The chassis carries every unit of a 34 N household robot. Positions in mm: x right, y rearward from the centre, z down from the robot's top.

- Room: z 9.3 to 81; radius 161 behind y 10, 159.5 ahead of it with the bumper pushed in, but 165 at the side cliff sensors.
- Units with hollow feet (bore 7.4, 10 deep): wheels at (±96, -75.3), (±114, 54.6), (±129, 54.6), feet starting at z 14; head at (±62, -32.5), (-99, 74.3), (108.3, 69.5), feet starting at z 22.
- Blower with flat feet at z 32: (-84.8, 80.5), (-84.8, 121.5); its plug, 8 × 5, in the deck at (-123, 77).
- Raised tyres reach z 19.7 at x ±108 to ±125.
- Battery 87 × 45 × 56.3, centred at y -57.8, from z 22.
- Circuit board at z 15 to 16.6, y -97 to 12.
- Caster at y -128, in a 49 well.
- Dock contacts at (±44.5, -121.3), outer face z 81.
- Removable bin: x -59.5 to 99, from y 77 rearward, riding at z 19; its catch hooks at (100, 104).
- Front bumper: 4 of travel, with sprung fingers at (±68, -135).
- Top shell: screws at (±62, -104), (-110, 84), (116, 84), seats at z 12.
- Bottom cover: screws at (±58.5, -89.5), seat z 75; (±144.5, 41), seat z 71.5; (-123, 94.5), seat z 68.5.
- Side brush drive, from z 64 down: brush at (114, -83), 24.4 motor rising through the chassis at (84, -101), screws at (70.5, -92.2), (109.4, -106.3).
- Cliff sensors at radius 152.5 and 159.3, 15.5° and 69° to either side of the nose; proximity sensors in the rim at 16°, 34° and 52°, docking receivers at the nose.
- Bump switches, 10 × 11, through the floor at (±83, -123).
- Speaker, 28 across, at (-93, -100).
- Dust, knocks; 500,000 a year.

So many seats in one piece call for a moulding, and knocks call for PC-ABS. Everything is arranged to draw along z, with 0.6° of draft on tall walls.

The main deck is 3 mm thick, at z 19 to 22. Ahead of the battery it gives way to a tray with a 3 mm floor at z 61 to 64 and a 3 mm rim. The tray stiffens the nose and holds the caster, contacts and bumper guides close to their working height.

A flat deck would meet the raised tyres, since its underside is at z 22 and they reach 19.7. Humps over the wheels therefore rise to z 12.

The hollow feet drop over 7 mm bosses, which locate each unit before its 2.9 mm screws go in. The blower's flat feet stand on two more. The bosses have 2.3 mm pilots. Walls round the battery form its well. The bin's bay is cut from the rear of the deck, with a flared mouth that guides the bin in.

The model, in build123d:

```python
"""Chassis."""

import math
from build123d import *

WALL = 2
DRAFT = 0.6  # degrees, on every wall over FLAT_WALL high
FLAT_WALL = 3
LEAD_IN = 0.3
RUN = 0.25  # running clearance of moulded pieces
FAR = 250  # beyond every piece
BIG_PILOT = 2.3
BIG_BOSS = 7
SMALL_PILOT = 1.7
SMALL_BOSS = 5
SOCKET_H = 10
GLUE_LINE = 0.1
BELLY_Z = 81
BODY_R = 165
SHELL_SCREWS = [(-62, -104), (62, -104), (-110, 84), (116, 84)]
SHELL_SEAT_Z = 12
BUMPER_TRAVEL = 4
STRIP_Z = 66.3
EYE_ANGLES, EYE_W, EYE_H = (16, 34, 52), 10, 12  # proximity sensors; the pair of docking receivers stands at the nose between them
PUSHER_X, PUSHER_Y, PUSHER_W, PUSHER_T = 68, -135, 8, 3  # the bumper's fingers, which press on its return springs
PUSHER_FLOAT = 1.2
BUMP_SPRING_D = 5.6
BUMP_SPRING_L = 17
BUMP_SPRING_Z = 62.9
FLAG_X = 83
FLAG_Y = -123
BUMP_SWITCH_W = 10
CHASSIS_R, CHASSIS_WALL, DECK_Z, DECK_UNDER = 159.5, 3, 19, 22
NOSE_Y, PLATFORM_Z, HUMP_Z = -81, 64, 14
BAY_LEFT, BAY_RIGHT, BAY_FRONT = -59.8, 99.5, 72
BATTERY_W = 87
BATTERY_T = 45
BATTERY_Y = -57.8
BOARD_Z = 15
BOARD_T = 1.6
BOARD_SCREWS = [(x, y) for x in (-74, 74) for y in (-74, 6)] + [(-18, -8), (18, -8)]
SOCKET_PITCH = 2
SOCKET_T = 4.5
SOCKETS = {"left wheel": (-66, -52, 90, 8, False), "right wheel": (66, -52, 90, 8, False), "head": (54, -51, 90, 10, False),
           "blower": (-54, 8, 180, 2, True), "side brush": (56, -72, 0, 2, False), "speaker": (-73, -93, 0, 2, True), "homing": (18.5, -93, 0, 4, True),
           "left sensors": (-38, -93, 0, 10, True), "right sensors": (38, -93, 0, 10, True), "dock": (-12, -93, 0, 2, True),
           "beacon": (6, -93, 0, 3, True)}  # x, y, turn, poles, lying on the board's top; the modules' plugs stand through the deck
BLOWER_PLUG_AT, BLOWER_PLUG = (-123, 77), (8, 5)  # the blower plugs into the deck beside it, where a finger reaches
BLADES_Y = -68
BLADES_W = 20
BLADES_T = 7
SPEAKER_AT = (-93, -100)
SPEAKER_D = 28
COVER_SCREWS = [(-58.5, -89.5, 77), (58.5, -89.5, 77), (-144.5, 41, 73.5), (144.5, 41, 73.5), (-123, 94.5, 70.5)]  # x, y, seat of the screw's head; the boss ends WALL short of it, where the cover sits
PAD_X = 44.5
PAD_Y = -121.3
PAD_W = 15
PAD_L = 20
PAD_T = 0.4
PAD_LEG = 9
PAD_HOLE = 13.2
CLIFFS = [(152.5, 15.5), (159.3, 69)]  # radius, angle from the nose
CLIFF_L = 28
CLIFF_SHANK_L = 22
CLIFF_SHANK_W = 5
CASTER_Y, CASTER_WELL_D, CASTER_WELL_Z, CASTER_SOCKET_Z = -128, 48, 50, 36
CASTER_BUSH_D = 9.8
BUSH_SCREW_R = 11
CASTER_TURN = 194
BRUSH_AT = (114, -83)
SIDE_MODULE, SIDE_TEETH, SIDE_WAY = 0.5, [(12, 28), (12, 34), (12, 46)], 211  # driver, driven
SIDE_EARS = [(42, -14.5), (16, 17.6)]
WHEEL_FEET = [(96, -75.3), (114, 54.6), (129, 54.6)]
FRAME_FEET = [(-62, -32.5), (62, -32.5), (-99, 74.3), (108.3, 69.5)]
SCROLL_X = -78.75
FAN_FEET = [(SCROLL_X - 6, y) for y in (80.5, 121.5)]
KEEPER_Y = 104
KEEPER_RAKE = 0.14
WING_END = 54
MOTOR_370 = (24.4, 30.8, 2, 5.5, 6.4, 17, 2, 1.6)
SIDES = (1, -1)


def polar(r, angle, at=(0, 0)):
    return at[0] + r * math.cos(math.radians(angle)), at[1] + r * math.sin(math.radians(angle))


def bearing(a, b):
    return math.degrees(math.atan2(b[1] - a[1], b[0] - a[0]))


def meet(a, ra, b, rb, side=1):
    """The point ra from a and rb from b."""
    d = math.dist(a, b)
    return polar(ra, bearing(a, b) + side * math.degrees(math.acos((ra ** 2 + d ** 2 - rb ** 2) / (2 * ra * d))), a)


def on_rim(r, angle):
    """A place on the front rim, with its -y pointing outward; angle counts from the nose toward the right."""
    return Rot(0, 0, angle) * Pos(0, -r)


def rect(x0, x1, y0, y1, r=0):
    with BuildSketch(mode=Mode.PRIVATE) as s:
        with Locations(((x0 + x1) / 2, (y0 + y1) / 2)):
            RectangleRounded(abs(x1 - x0), abs(y1 - y0), r) if r else Rectangle(abs(x1 - x0), abs(y1 - y0))
    return s.sketch


def plate(w, h, at=(0, 0), r=0):
    return rect(at[0] - w / 2, at[0] + w / 2, at[1] - h / 2, at[1] + h / 2, r)


def disc(d, at=(0, 0)):
    with BuildSketch(mode=Mode.PRIVATE) as s:
        with Locations(tuple(at[:2])):
            Circle(d / 2)
    return s.sketch


def discs(d, places):
    return [disc(d, at) for at in places]


def oval(w, h, at=(0, 0)):
    with BuildSketch(mode=Mode.PRIVATE) as s:
        with Locations(at):
            SlotOverall(w, h)
    return s.sketch


def outline(*points, r=0):
    """A closed outline of lines; a point given as [x, y] is the middle of an arc between its neighbours."""
    ring = [*points, points[0]]
    edges = [Edge.make_three_point_arc(a, tuple(b), ring[k + 2]) if isinstance(b, list) else Edge.make_line(a, b) for k, (a, b) in enumerate(zip(ring, ring[1:])) if not isinstance(a, list)]
    face = Face(Wire(edges))
    face = face.fillet_2d(r, face.vertices()) if r else face
    return Sketch([face if face.normal_at().Z > 0 else -face])


def sector(r0, r1, a0, a1):
    mid = (a0 + a1) / 2
    return outline(polar(r0, a0), polar(r1, a0), list(polar(r1, mid)), polar(r1, a1), polar(r0, a1), list(polar(r0, mid)))


def wrap(circles, grow=0):
    """The belt line round circles (centre, radius), which are listed anticlockwise."""
    circles = [(c, r + grow) for c, r in circles]
    ways = [bearing(a, b) - math.degrees(math.acos((ra - rb) / math.dist(a, b))) for (a, ra), (b, rb) in zip(circles, circles[1:] + circles[:1])]
    points = []
    for k, (c, r) in enumerate(circles):
        sweep = (ways[k] - ways[k - 1]) % 360
        points += [polar(r, ways[k - 1], c), list(polar(r, ways[k - 1] + sweep / 2, c)), polar(r, ways[k], c)]
    return outline(*points)


def handed(points, side):
    return [(side * p[0], *p[1:]) for p in points]


def prism(profiles, z0, z1, taper=None, on=Plane.XY):
    """Extrudes the profiles from z0 to z1 along the normal of a plane, narrowing toward z1 by the draft."""
    taper = (DRAFT if abs(z1 - z0) > FLAT_WALL + 0.01 else 0) if taper is None else taper
    way, solids = math.copysign(1, z1 - z0), []
    for profile in profiles if isinstance(profiles, list) else [profiles]:
        for face in profile.faces():
            solid = Solid.extrude(face.moved(Pos(0, 0, z0)), (0, 0, z1 - z0))
            if taper:
                walls = [f for f in solid.faces() if abs(f.normal_at().Z) < 0.5]
                solid = solid.draft(walls, Plane((0, 0, z0), z_dir=(0, 0, way)), taper)
            solids.append(solid.moved(on.location))
    return solids


def pad(profiles, z0, z1, taper=None, on=Plane.XY):
    add(prism(profiles, z0, z1, taper, on))


def pocket(profiles, z0, z1, taper=None, on=Plane.XY):
    add(prism(profiles, z0, z1, taper, on), mode=Mode.SUBTRACT)


def holes(d, places, z0, z1, on=Plane.XY):
    pocket(discs(d, places), z0, z1, 0, on)


def turned(*points, at=(0, 0), arc=360):
    """Revolves an outline of (radius, z) about an upright axis."""
    with BuildPart(mode=Mode.PRIVATE) as p:
        with BuildSketch(Plane.XZ):
            add(outline(*points))
        revolve(axis=Axis.Z, revolution_arc=arc)
    return p.solid().moved(Pos(*at[:2]))


def bores(d, places, mouth, end, on=Plane.XY, grip=None):
    """Holes for pins and shafts, with a lead-in at the mouth; a deep one is drafted down to the length that grips."""
    way, r = math.copysign(1, end - mouth), d / 2
    wide = r + lean(abs(end - mouth) - grip) if grip else r
    seat = [(r, end - way * grip)] if grip else []
    add([turned((0, mouth), (wide + LEAD_IN, mouth), (wide, mouth + way * LEAD_IN), *seat, (r, end), (0, end), at=at).moved(on.location) for at in places], mode=Mode.SUBTRACT)


def lean(height):
    return height * math.tan(math.radians(DRAFT))


def bosses(places, z0, z1, d=BIG_BOSS, pilot=BIG_PILOT, depth=9):
    """Screw bosses from z0 to z1, with a pilot hole and its lead-in."""
    way = math.copysign(1, z0 - z1)
    pad(discs(d, places), z0, z1)
    add([turned((0, z1), (pilot / 2 + 0.3, z1), (pilot / 2, z1 + way * 0.4), (pilot / 2, z1 + way * depth), (0, z1 + way * depth), at=at) for at in places], mode=Mode.SUBTRACT)


def cliff_places():
    return [on_rim(r, s * a) for r, a in CLIFFS for s in SIDES]


def pad_screws():
    return [(s * PAD_X, PAD_Y + k * PAD_HOLE) for s in SIDES for k in SIDES]


def socket_plan(name, grow=0):
    x, y, turn, poles, lying = SOCKETS[name]
    return Pos(x, y) * Rot(0, 0, turn) * plate(SOCKET_PITCH * (poles + 1) + 2 * grow, SOCKET_T + 2 * grow, r=grow)


def side_place():
    return Pos(*BRUSH_AT, PLATFORM_Z) * Rot(0, 0, SIDE_WAY)


def on_side_drive(points):
    return [tuple((side_place() * Pos(*q)).position)[:2] for q in points]


HOMING = on_rim(CHASSIS_R - 1, 0)


def eye_places():
    return [on_rim(CHASSIS_R - 1, s * a) for a in EYE_ANGLES for s in SIDES]


def eye_notches():
    return prism([place * plate(EYE_W, 8) for place in [HOMING, *eye_places()]], DECK_Z, DECK_Z + EYE_H + 2)


PAD_WIRE = (PAD_X - 6, PAD_Y + 14.5)
BRUSH_WIRE = (78.5, -86.6)
RIM_WALLS = [(-15.4, 32), (140, 195.4)]


def spacing(module, pair):
    return module * sum(pair) / 2


def side_train():
    steps = [spacing(SIDE_MODULE, pair) for pair in SIDE_TEETH]
    motor, second = (35, 0), polar(steps[2], 9)
    return [motor, meet(motor, steps[0], second, steps[1], -1), second, (0, 0)]


under = PLATFORM_Z - CHASSIS_WALL
towers = cliff_places()[2:]
with BuildPart() as p:
    deck = disc(2 * CHASSIS_R) + [t * oval(CLIFF_L + 4, 10.6) for t in towers]
    bay = outline((BAY_LEFT, BAY_FRONT), (BAY_RIGHT, BAY_FRONT), (BAY_RIGHT, 110), (BAY_RIGHT + 6, 124), (BAY_RIGHT, FAR), (BAY_LEFT - 5, FAR), (BAY_LEFT - 5, 152), (BAY_LEFT, 137))  # its mouth is flared
    pad(deck - bay - sector(CHASSIS_R - 3, BODY_R, 88 - WING_END, 60), DECK_Z, DECK_UNDER)
    # hollow nose, side walls and the towers of the side cliff sensors
    pad(disc(2 * CHASSIS_R) & rect(-FAR, FAR, -FAR, NOSE_Y), DECK_UNDER, PLATFORM_Z)
    pad([sector(CHASSIS_R - CHASSIS_WALL, CHASSIS_R, *arc) for arc in RIM_WALLS], DECK_UNDER, STRIP_Z - 0.3)
    pad([t * oval(CLIFF_L + 4, 10.6) for t in towers] + [sector(CHASSIS_R - CHASSIS_WALL, CHASSIS_R, a, a + 3) for a in (-17.5, 194.5)], DECK_UNDER, PLATFORM_Z)
    pocket([disc(2 * (CHASSIS_R - CHASSIS_WALL)) & rect(-FAR, FAR, -FAR, NOSE_Y - CHASSIS_WALL), *[t * oval(CLIFF_L + 0.4, 7) for t in towers]], DECK_Z, under)
    add(eye_notches(), mode=Mode.SUBTRACT)
    pocket([c * plate(CLIFF_SHANK_L + 0.2, CLIFF_SHANK_W + 0.2, r=1) for c in cliff_places()], under, PLATFORM_Z)
    # humps over the wheels
    for s in SIDES:
        pad(outline(*handed([(84.5, NOSE_Y - CHASSIS_WALL), (109, NOSE_Y - CHASSIS_WALL), (141.5, -65.5), (141.5, 64.5), (84.5, 64.5)], s)), DECK_Z, HUMP_Z - WALL)
        pocket(outline(*handed([(87, NOSE_Y), (108.5, NOSE_Y), (139, -63.8), (139, 62), (87, 62)], s)), DECK_UNDER, HUMP_Z)
        pad([rect(s * 145.5, s * 148.5, -35, 41), rect(s * 115.5, s * 144.8, 62, 65)], DECK_UNDER, STRIP_Z - 0.3)  # well
        bosses(handed(WHEEL_FEET, s), HUMP_Z, HUMP_Z + SOCKET_H)
    # battery well
    w, y = BATTERY_W / 2 + 0.3, BATTERY_Y + BATTERY_T / 2 + 0.3
    pad(rect(-w - CHASSIS_WALL, w + CHASSIS_WALL, NOSE_Y - 1.5, y + CHASSIS_WALL) - rect(-w, w, NOSE_Y - 2, y), DECK_UNDER, PLATFORM_Z)
    # caster well and the socket of its bush
    caster = [(0, CASTER_Y)]
    pad(discs(CASTER_WELL_D + 5, caster), under, CASTER_WELL_Z - WALL)
    pad(disc(CASTER_WELL_D + 5, caster[0]) - disc(CASTER_WELL_D + 1, caster[0]), PLATFORM_Z, BELLY_Z - 5)
    pocket(discs(CASTER_WELL_D + 1, caster), PLATFORM_Z, CASTER_WELL_Z)
    screw_at = [polar(BUSH_SCREW_R, CASTER_TURN, caster[0])]
    pad(discs(CASTER_BUSH_D + 4.4, caster) + discs(SMALL_BOSS, screw_at), CASTER_WELL_Z - WALL, CASTER_SOCKET_Z + 2)
    pocket(discs(CASTER_BUSH_D + 0.2, caster), CASTER_WELL_Z, CASTER_SOCKET_Z + 2)
    bores(SMALL_PILOT, screw_at, CASTER_WELL_Z, CASTER_WELL_Z - 6)
    for s in SIDES:
        # posts of the charging pads
        at = (s * PAD_X, PAD_Y)
        pad(plate(PAD_W, PAD_L - 2 * PAD_T - 0.2, at), PLATFORM_Z, BELLY_Z - 1.2)
        pad(plate(PAD_W - 1, PAD_L - 3, at), BELLY_Z - 1.2, BELLY_Z - PAD_T)
        pocket(plate(PAD_W - 3.6, PAD_L - 4.8, at, 1), under, BELLY_Z - 2.6)
        # guides of the bumper with their spring pockets, and the bump switches
        x, y0, floor = s * PUSHER_X, PUSHER_Y - PUSHER_T / 2, BUMP_SPRING_Z - BUMP_SPRING_D / 2 - 0.2
        y1 = PUSHER_Y + PUSHER_T / 2
        inner, outer = x - s * (PUSHER_W / 2 + PUSHER_FLOAT), x + s * (PUSHER_W / 2 + RUN)
        guide = rect(inner - s * WALL, outer + s * WALL, y0 - WALL, y1 + BUMPER_TRAVEL + WALL, 2) + rect(x - 5, x + 5, y1, y1 + BUMP_SPRING_L + WALL, 1)
        pad(guide, under, floor - WALL)
        pad(guide, PLATFORM_Z, STRIP_Z - 0.2)
        pocket(rect(x - 3.1, x + 3.1, y1, y1 + BUMP_SPRING_L), STRIP_Z, floor)
        pocket(rect(inner, outer, y0, y1 + BUMPER_TRAVEL), STRIP_Z, floor - WALL)
        pocket(plate(BUMP_SWITCH_W + 0.2, 11.2, (s * FLAG_X, FLAG_Y)), under, PLATFORM_Z)
        holes(4, handed([PAD_WIRE], s), under, PLATFORM_Z)
    bosses(pad_screws(), PLATFORM_Z, BELLY_Z - PAD_LEG, SMALL_BOSS, SMALL_PILOT, 7)
    # speaker seat, side brush motor
    pad(disc(SPEAKER_D + 3.6, SPEAKER_AT) - disc(SPEAKER_D + 3 * GLUE_LINE, SPEAKER_AT), PLATFORM_Z, PLATFORM_Z + 3)
    holes(SPEAKER_D - 4, [SPEAKER_AT], under, PLATFORM_Z)
    motor = on_side_drive(side_train()[:1])[0]
    pocket(disc(MOTOR_370[0] + 1, motor) + wrap([(motor, 2.2), (BRUSH_WIRE, 2.2)]), under, PLATFORM_Z)
    pad(discs(SMALL_BOSS, on_side_drive(SIDE_EARS)), under, PLATFORM_Z - 7)
    bores(SMALL_PILOT, on_side_drive(SIDE_EARS), PLATFORM_Z, PLATFORM_Z - 7)
    # right wall of the bin bay, which ends in the keeper of the bin's catch
    pad(outline((104, BAY_FRONT + 7), (106.4, BAY_FRONT + 7), (106.4, KEEPER_Y + 3.6), (BAY_RIGHT, KEEPER_Y + 3.6), (BAY_RIGHT, KEEPER_Y), (104, KEEPER_Y + 4.5 * KEEPER_RAKE)), DECK_UNDER, PLATFORM_Z - 4)
    # bosses: bottom cover, head, blower, board, top shell
    bosses(COVER_SCREWS[:2], PLATFORM_Z, COVER_SCREWS[0][2] - WALL)
    for tall in (COVER_SCREWS[2:4], COVER_SCREWS[4:]):
        bosses(tall, DECK_UNDER, tall[0][2] - WALL, 9)
        pocket(discs(5.2, tall), DECK_Z, tall[0][2] - 13)
    bosses(FRAME_FEET + FAN_FEET, DECK_UNDER, DECK_UNDER + SOCKET_H)
    bosses(BOARD_SCREWS, DECK_Z, BOARD_Z + BOARD_T, SMALL_BOSS, SMALL_PILOT, DECK_UNDER - BOARD_Z - BOARD_T)
    bosses(SHELL_SCREWS[2:], DECK_Z, SHELL_SEAT_Z, depth=8.5)
    bosses(SHELL_SCREWS[:2], under, SHELL_SEAT_Z, 9)
    pocket(discs(5.2, SHELL_SCREWS[:2]), PLATFORM_Z, SHELL_SEAT_Z + 11)
    # ways for the plugs and wires
    pocket([socket_plan(name, 2.5) for name, place in SOCKETS.items() if not place[4]] + [plate(BLADES_W + 2, BLADES_T + 2, (0, BLADES_Y), 1)], DECK_Z, DECK_UNDER)
    pocket(plate(BLOWER_PLUG[0] + 0.2, BLOWER_PLUG[1] + 0.2, BLOWER_PLUG_AT), DECK_Z, DECK_UNDER)

result = p.part
```
